The elbow motor of a robot arm stands above a strain wave reducer and must be removable from above while the reducer stays bolted under the arm. Design the piece that holds the motor.

Heights are from the reducer's mounting plane, upward.
- Reducer: centring register 61 mm, open 2.4 mm below the plane. The motor must be centred in it within about 0.02 mm.
- Arm: bore 61.2 mm from the plane up to a flat face at 14 mm, with four M4 threads on a 74 mm circle. A 68 mm square is free on that face.
- Motor: 40 mm square flange, 53.7 mm over its corners; pilot 30 mm; two M4 screws on a 46 mm circle; shaft 25 mm long, which must end 15 mm below the plane.
- The reducer's grease must not escape past motor or arm.
- Motor reaction: about 0.5 N m at peak.
- 1,000 a year.

A 25 mm shaft that ends 15 mm below the plane puts the motor's seat 10 mm above it, lower than the arm's face at 14 mm. So the piece is a cup. Its well is 55 mm across, and the motor's corners pass.

I turn it from 6061, then mill the rim. Spigot and pilot bore can be turned in one chucking, which keeps them concentric. The spigot is 60.99 mm in the 61 mm register. The arm's bore is 0.2 mm larger and can't pull it off centre.

The rim is 66 mm square and 5 mm thick, with four M4 clearance holes in its corners. It is square because the screws need room only there.

Grease has three ways past this piece. An O-ring in a 58.8 mm groove closes the gap to the arm. Another, in the well's floor, seals the motor. The motor's threads are blind in the 12 mm floor. It stays bare: a 10 µm anodised layer grows about 5 µm out of each surface, so 0.01 mm on a diameter, and would take up the whole play of the spigot and of the motor's pilot.

The model, in build123d:

```python
"""Elbow flange. A cup that goes down through the outer arm into the reducer's register, and lifts out with servo and wave generator while the arm stays on.
z = 0 is the reducer's mounting plane, and z points down, from the motor to the reducer."""

import math
from collections import namedtuple
from build123d import *

def polar(r, angle, about=(0, 0)):
    return (about[0] + r * math.cos(math.radians(angle)), about[1] + r * math.sin(math.radians(angle)))


def circle_of(d, count, start=0, about=(0, 0)):
    return [polar(d / 2, start + 360 * k / count, about) for k in range(count)]


def lean(height, angle):
    return height * math.tan(math.radians(angle))


LEAD_IN = 0.5
CLOSE_FIT = 0.01  # play of the two H6 pilots between a servo and its reducer
PITCH = {3: 0.5, 4: 0.7, 5: 0.8, 6: 1, 8: 1.25}
CLEAR = {3: 3.4, 4: 4.5, 5: 5.5, 6: 6.6, 8: 9}
CORD, GROOVE_W, GROOVE_DEEP = 1, 1.5, 0.8  # O-ring face grooves
Servo = namedtuple("Servo", "side corner flange pilot pilot_h circle shaft shaft_l key tap case encoder_d encoder_l rotor_d bearing_d bell")
BIG = Servo(60, 5, 7, 50, 3, 70, 14, 30, 5, 5, 60, 52, 20, 30, 32, 20)
SMALL = Servo(40, 3.5, 5, 30, 2.5, 46, 8, 25, 3, 3, 50, 38, 16, 17, 19, 6)
Gear = namedtuple("Gear", "outer fixed_circle output output_circle teeth_d brim_ring output_ring motor_ring flange_t register washer_d servo")
ELBOW = Gear(80, 74, 59, 52, 42, 65, 44, 34, 10, 61, 12.5, SMALL)
GEAR_L = 19
GEAR_PILOT = 2
SPIGOT_H = 2
CUP_SIDE = 66
CUP_CORNER = 10
CUP_RIM_T = 5
CUP_WELL = 55
CUP_SCREWS = circle_of(74, 4, 45)
CUP_GROOVE_D = 58.8
CUP_GROOVE_W = 2
CUP_GROOVE_Z = -7
LINK_TOP_Z = 183
ELBOW_GEAR_Z = LINK_TOP_Z - GEAR_PILOT + GEAR_L
RING_Z = 214
SUNK = (Align.CENTER, Align.CENTER, Align.MAX)


def level(z):
    return Plane.XY.offset(z)


def on(points, z, way=1):
    """Places on a face at height z that looks up (1) or down (-1)."""
    return [Location((x, y, z), (0 if way > 0 else 180, 0, 0)) for x, y in points]


def section(points, rounds=(), plane=Plane.XZ):
    """A polygon on a plane; rounds are (corner number, radius)."""
    with BuildSketch() as sketch:
        Polygon(*points, align=None)
        for k, radius in rounds:
            fillet(sketch.vertices().sort_by_distance((*points[k], 0))[0], radius)
    return plane * sketch.face()


def turn(points, rounds=(), at=(0, 0), mode=Mode.ADD):
    """Revolves an (r, z) outline about an upright axis."""
    revolve(Pos(*at) * section(points, rounds), Axis((*at, 0), (0, 0, 1)), mode=mode)


def seat(at, d, z_face, z_floor, lead=LEAD_IN):
    """A bore with a lead-in chamfer."""
    inward = math.copysign(lead, z_floor - z_face)
    turn([(0, z_face), (d / 2 + lead, z_face), (d / 2, z_face + inward), (d / 2, z_floor), (0, z_floor)], at=at, mode=Mode.SUBTRACT)


def drill(places, d, depth):
    with Locations(*places):
        Cylinder(d / 2, depth, align=SUNK, mode=Mode.SUBTRACT)


def drilled_depth(size, depth):
    """How deep the tap drill goes under a blind thread."""
    return depth + 3 * PITCH[size]


def tap(places, size, depth):
    """A blind thread with the rest of its tap drill's hole."""
    r, deep = (size - PITCH[size]) / 2, drilled_depth(size, depth)
    hole = Solid.revolve(section([(0, 0), (size / 2, 0), (size / 2, -depth), (r, -depth), (r, -deep), (0, -deep - lean(r, 20))]), 360, Axis.Z)
    with Locations(*places):
        add(hole, mode=Mode.SUBTRACT)


def groove(at, ring, z_face, way):
    """The face groove for an O-ring of that bore."""
    r0, r1, z = (ring + CORD - GROOVE_W) / 2, (ring + CORD + GROOVE_W) / 2, z_face - way * GROOVE_DEEP
    turn([(r0, z_face), (r1, z_face), (r1, z), (r0, z)], at=at, mode=Mode.SUBTRACT)


def tube(outer, bore, z0, z1, mode=Mode.ADD):
    turn([(bore / 2, z0), (outer / 2, z0), (outer / 2, z1), (bore / 2, z1)], mode=mode)


def motor_screws(servo):
    return circle_of(servo.circle, 4 if servo is BIG else 2, 45)


def motor_thread(servo):
    return servo.flange + 1.2


def spigot(gear):
    """The outline of a flange's spigot, from its bore outward."""
    r = (gear.register - CLOSE_FIT) / 2
    return [(gear.servo.pilot / 2, SPIGOT_H), (r - LEAD_IN, SPIGOT_H), (r, SPIGOT_H - LEAD_IN), (r, 0)]


def motor_seat(gear):
    """The lead-in of the servo's pilot, its O-ring and its blind threads."""
    servo, z = gear.servo, -gear.flange_t
    seat((0, 0), servo.pilot, z, SPIGOT_H)
    groove((0, 0), gear.motor_ring, z, -1)
    tap(on(motor_screws(servo), z, -1), 4, motor_thread(servo))


CUP_RIM = ELBOW_GEAR_Z - RING_Z

r, top, t = (ELBOW.register - CLOSE_FIT) / 2, CUP_RIM - CUP_RIM_T, ELBOW.flange_t
with BuildPart() as part:
    turn([*spigot(ELBOW)[:-1], (r, top), (SMALL.pilot / 2, top)])
    with BuildSketch(level(CUP_RIM)):
        RectangleRounded(CUP_SIDE, CUP_SIDE, CUP_CORNER)
    extrude(amount=-CUP_RIM_T)
    seat((0, 0), CUP_WELL, top, -t)
    motor_seat(ELBOW)
    tube(ELBOW.register, CUP_GROOVE_D, CUP_GROOVE_Z, CUP_GROOVE_Z + CUP_GROOVE_W, Mode.SUBTRACT)
    drill(on(CUP_SCREWS, CUP_RIM), CLEAR[4], CUP_RIM_T)

result = part.part
```
